A sheet metal dust box hangs behind the router's gantry beam. Design the piece that holds it out from the beam.

On the beam side it meets a closed steel plate, 132 mm wide and 100 mm high. Four M8 screws hold that plate, with heads 13 mm across, 54 mm to each side of its centre and 35 mm above and below. The box's wall is parallel to it, 210 mm away. It is only 2 mm thick, and reaches from 114 mm below the plate's centre to 49 mm above.

Box and hoses weigh about 10 kg, centred 287 mm from the plate, and a fitter may lean on them with 300 N. Annual need: 200.

The weak point is the box's 2 mm wall, which a slim bracket would dent. So I use a wide tube that spreads the load: S235, 80 x 80 x 3 mm, sawn to 210 mm and welded at both ends.

Weight and fitter together make 400 N at 287 mm, or 115 N m. The tube's modulus, with its rounded corners, is about 22 cm³, so it sees 5 MPa; the width is for the wall's sake.

It sits on the plate's centre. Its sides are then 7.5 mm from the screw heads, which leaves room for the weld, and its top is 9 mm below the wall's upper edge.

Both ends are closed by plates. A 7 mm hole in the underside, 60 mm from the beam's plate, lets hot air out while the last seam is welded.

CAD program (CadQuery, mm):

```python
"""Duct bracket.

Drawn in its place on the gantry, with z counted from the floor: the centre of the beam's plate, on the face that the tube meets, is at (-106, 0, 1329), and the box lies toward -x.
"""

import cadquery as cq

BEAM_X = 100
LOADER_W = 80
LOADER_Z = (1284, 1374)
DUCT_X = -393
DUCT_W = 154

ARM_FLANGE_T = 6

ARM_ROOT = -BEAM_X - ARM_FLANGE_T
DUCT_HALF = DUCT_W / 2


def hollow(w, h, wall, start, length):
    """A cold-formed box tube that runs from start along x."""
    outer = (
        cq.Workplane("YZ", origin=start)
        .rect(w, h)
        .extrude(length)
        .edges("|X")
        .fillet(1.5 * wall)
    )
    inner = (
        cq.Workplane("YZ", origin=start)
        .rect(w - 2 * wall, h - 2 * wall)
        .extrude(length)
        .edges("|X")
        .fillet(0.5 * wall)
    )
    return outer.cut(inner)


def vent(spot):
    """Lets the air out of a tube that is welded shut"""
    return cq.Workplane("XY", origin=spot).circle(7 / 2).extrude(10)


tube_start = DUCT_X + DUCT_HALF
tube = hollow(
    LOADER_W, LOADER_W, 3, (tube_start, 0, sum(LOADER_Z) / 2), ARM_ROOT - tube_start
)
tube = tube.cut(vent((ARM_ROOT - 60, 0, (sum(LOADER_Z) - LOADER_W) / 2)))

result = tube
```
